Please design the piece that holds a sprung castor arm on the robot's base plate. We need two a year.

Measure from the plate's top face and the arm's pivot axis. The pivot is a 4 mm steel pin, 35 mm long, 9 mm above the plate. The arm is 20 mm wide, and its round boss reaches down to 2.5 mm above the plate. The floor ball is 50 mm to one side of the pivot. On the other side, 24 mm out, a 12 mm coil spring stands under the arm's tail and pushes it up. The spring needs a seat that leaves it 14 mm below the tail's underside, which is 17 mm above the plate. The tail has a peg 8.5 mm across and 4 mm long inside the spring.

The plate is 2 mm thick. Two 2.9 x 9.5 mm tapping screws come up through its 3.4 mm holes, which lie 7 mm from the pivot axis on the ball's side, 14.15 mm to each side of the arm's middle plane.

The arm swings 6.5°, tail down, and must then meet a firm stop. The spring pushes with up to 41 N, and the pin pulls upward with about 60 N. The battery slides past 19 mm from the arm's middle plane. Use is indoors and dry.

The mount has to be pivot, spring seat and end stop at once, so I make it one fork. At two a year, printed PA12 needs no tool and gives all three in one piece.

The cheeks are 7.7 mm thick and leave 0.3 mm on each side of the arm. The whole fork is 36 mm wide, 1 mm clear of the battery's way on that side. Pin pressure is low: 60 / (2 x 7.7 x 4) = 1 MPa. The pin hole is 4.1 mm, for glue.

A 3 mm floor under the spring gives the 14 mm fitted length. Under the pivot I leave the floor out, because the boss comes down to 2.5 mm and would strike it.

An 8.5 mm peg centres the spring. Its top is 9.8 mm above the plate, where the arm's own peg meets it at 6.5°, so the stop is inside the spring. Two 2.3 mm pilot holes, 9 mm deep, take tapping screws from below, one in the middle of each cheek's thickness.

CAD program (CadQuery, mm):

```python
"""Castor mount. A fork for the arm. Its peg centres the spring, and meets the arm's peg at the end of the lift.

The origin lies on the floor under the ball, and x points to the spring: the plate's top face is at z = 12, the pivot axis at x = 50, z = 21.
"""

import math
import cadquery as cq

PLATE_T = 2
PLATE_Z = 10
DECK = PLATE_Z + PLATE_T
CASTOR_TOP = 29
SWING_W = 20
SWING_LIFT = 6.5
SWING_X, SWING_Z, SWING_PIN, SWING_PLAY, SWING_SPRING_X, SWING_PEG = 50, 21, (4, 35), 0.3, 74, (8.5, 4)
MOUNT_W, MOUNT_T, MOUNT_CHEEK, MOUNT_TOP, MOUNT_SCREW_X = 36, 3, (38, 58), 27, 43
MOUNT_SCREWS = [(MOUNT_SCREW_X, s * ((MOUNT_W + SWING_W) / 4 + SWING_PLAY / 2)) for s in (-1, 1)]
PAD_PILOT = (2.3, 9)


def block(x0, x1, width, z0, z1):
    """A box between its end faces, centred on y = 0."""
    return cq.Workplane("XY", origin=(x0, 0, z0)).box(x1 - x0, width, z1 - z0, centered=(False, True, False))


(peg_d, peg_l), lift, gap = SWING_PEG, math.radians(SWING_LIFT), SWING_W / 2 + SWING_PLAY
peg_top = SWING_Z + (CASTOR_TOP - peg_l - SWING_Z) * math.cos(lift) - (SWING_SPRING_X + peg_d / 2 - SWING_X) * math.sin(lift)

plate = (
    block(MOUNT_CHEEK[0], SWING_SPRING_X + SWING_W / 2, MOUNT_W, DECK, DECK + MOUNT_T)
    .edges("|Z and >X")
    .fillet(SWING_W / 2)
)
cheek = (
    cq.Workplane("XZ")
    .polyline([(MOUNT_CHEEK[0], DECK), (SWING_SPRING_X, DECK), (SWING_SPRING_X, DECK + 2 * MOUNT_T), (MOUNT_CHEEK[1], MOUNT_TOP), (MOUNT_CHEEK[0], MOUNT_TOP)])
    .close()
    .extrude(MOUNT_W / 2, both=True)
    .edges("|Y")
    .edges(">Z")
    .fillet(4)
)
peg = cq.Workplane("XY", origin=(SWING_SPRING_X, 0, DECK)).circle(peg_d / 2).extrude(peg_top - DECK)
pivot = (
    cq.Workplane("XZ", origin=(SWING_X, 0, SWING_Z))
    .circle(SWING_PIN[0] / 2 + 0.05)  # glue line
    .extrude(MOUNT_W, both=True)
)
screws = cq.Workplane("XY", origin=(0, 0, DECK)).pushPoints(MOUNT_SCREWS).circle(PAD_PILOT[0] / 2).extrude(PAD_PILOT[1])

result = (
    plate.union(cheek)
    .cut(block(*MOUNT_CHEEK, 2 * gap, DECK, MOUNT_TOP))
    .cut(block(MOUNT_CHEEK[1], SWING_SPRING_X, 2 * gap, DECK + MOUNT_T, MOUNT_TOP))
    .union(peg)
    .cut(pivot)
    .cut(screws)
)
```
